Beside a mast's lifting chain runs a 7 mm electric cable, and it needs a sheave that turns it through 180° with its centre line 55 mm from the axis, so that it keeps pace with the chain. The sheave turns on a fixed steel pin of 24.96 mm, between a shim and a circlip that are 24.6 mm apart, with the cable's line 11.8 mm from the shim; a fixed guard curves round the top at a radius of 64 mm. The cable pulls with up to 53 N on each side, the sheave turns at about 11 rpm, nobody will grease it, and 150 are wanted a year.

The load on the pin is only 2 × 53 N = 106 N, or 0.2 MPa over the bore. Acetal runs dry on steel at that pressure and speed, so the sheave needs neither bearing nor grease, and it is kind to the cable's jacket. At this number it is turned from bar.

The bore is 25.2 mm for free running, and the width of 23.6 mm leaves 1 mm of end play. Its middle then lies on the cable's line.

The groove's floor has a radius of 51.5 mm, which puts the cable's centre at 55. The groove is 10 mm wide, so the cable isn't pinched, and the rim at 61 mm stands 2.5 mm above it. That leaves 3 mm to the guard, less than half the cable's thickness, so a slack cable can't climb out.

The model, in CadQuery:

```python
"""Cable sheave."""

import cadquery as cq

LEAD_IN = 0.5
PIN_D = 25


def both_sides(half):
    """Corners on the left of the x axis, with their mirror images."""
    return [(x, -y) for x, y in half] + half[::-1]


TRAILING_Y = -158
SHIM_T = 1
CHAIN_Y = 110
PULLEY_R = 55
PULLEY_W = 44
LUG_T = 12
LUG_Y = PULLEY_W / 2 + SHIM_T + 0.2
TRAILING_D, SHEAVE_R, SHEAVE_HALF = 7, 61, -TRAILING_Y - CHAIN_Y - LUG_Y - LUG_T - SHIM_T
SHEAVE_PROFILE = both_sides([
    (PIN_D / 2 + 0.1, SHEAVE_HALF - LEAD_IN),
    (PIN_D / 2 + 0.6, SHEAVE_HALF),
    (SHEAVE_R - 1, SHEAVE_HALF),
    (SHEAVE_R, SHEAVE_HALF - 1),
    (SHEAVE_R, 5),
    (PULLEY_R - TRAILING_D / 2, 5),
])

sheave = (
    cq.Workplane("XZ")
    .polyline(SHEAVE_PROFILE)
    .close()
    .revolve(360, (0, 0, 0), (0, 1, 0))
)

result = sheave
```
